- Joins the guide column of a spindle lift to the screw jack below it. The jack hangs from the column, so the lifted load pulls this joint apart.
- Datum: the jack's top face, 210 mm across, with a spigot 141.9 mm in diameter and 14 mm high.
- The jack has six M10 threads, 19 mm deep, on a 190 mm circle.
- The column is a steel tube, 165 mm outside and 127 mm inside. Its lower end stands 40 mm above the datum, and it must be upright and in line with the spigot.
- 41.7 kN in normal lifting, 80 kN if the lift runs against its upper stop.
- A key must reach the screws from above with the column in place.
- 120 a year.

At 80 kN each of the six M10 screws carries 13.3 kN, well within an ordinary preload. The collar then has to pass that pull into the column, and a weld does it with the least room.

I turn a ring from thick S355 tube, 210 mm outside and 60 mm high. Its 142 mm bore fits the jack's spigot. From the top, a recess of 165.3 mm goes 20 mm deep, and the column stands on its floor. Bore and recess are turned together, so column and spindle line up before welding.

The screw heads are 16 mm wide on the 190 mm circle. That leaves 4.5 mm to the column's wall, enough for a fillet weld with 4 mm legs. Its throat sees 80,000 / (518 × 2.8) = 55 MPa.

Six 11 mm holes run straight through. The height gives long M10 × 75 screws, which keep their tension better than short ones. It is painted with the column.

CAD program (build123d, mm):

```python
"""Column collar. z = 0 on the jack. The column stands in its recess."""

from math import cos, radians, sin
from build123d import *

CLEAR = {3: 3.2, 4: 4.5, 5: 5.5, 6: 6.6, 8: 9, 10: 11, 12: 13.5, 16: 17.5, 20: 22}
JACK_TOP = 199
COLUMN_D = 165
COLLAR_OD = 210
COLLAR_TOP = 259
COLLAR_CIRCLE = 190
COLLAR_SINK = 20
COLLAR_BORE = 142


def outline(*corners, plane=Plane.XZ):
    """Half section of a round piece, from corners (diameter, z) or (diameter, z, chamfer)."""
    spots, points = [Vector(c[0] / 2, c[1]) for c in corners], []
    for k, corner in enumerate(corners):
        ways = [(spots[j % len(spots)] - spots[k]).normalized() for j in (k - 1, k + 1)]
        points += [spots[k] + way * corner[2] for way in ways] if len(corner) == 3 else [spots[k]]
    with BuildSketch(plane) as section:
        Polygon(*points, align=None)
    return section.sketch


def round_about(circle, count, start=0, z=0):
    return [Pos(circle / 2 * cos(a := radians(start + 360 * k / count)), circle / 2 * sin(a), z) for k in range(count)]


def collar_holes(z=0):
    return round_about(COLLAR_CIRCLE, 6, z=z)


high = COLLAR_TOP - JACK_TOP
with BuildPart() as part:
    revolve(outline((COLLAR_BORE, 0, 1), (COLLAR_OD, 0, 1), (COLLAR_OD, high, 1), (COLUMN_D + 0.3, high), (COLUMN_D + 0.3, high - COLLAR_SINK), (COLLAR_BORE, high - COLLAR_SINK)), Axis.Z)
    with Locations(*collar_holes()):
        Hole(CLEAR[10] / 2)

result = part.part
```
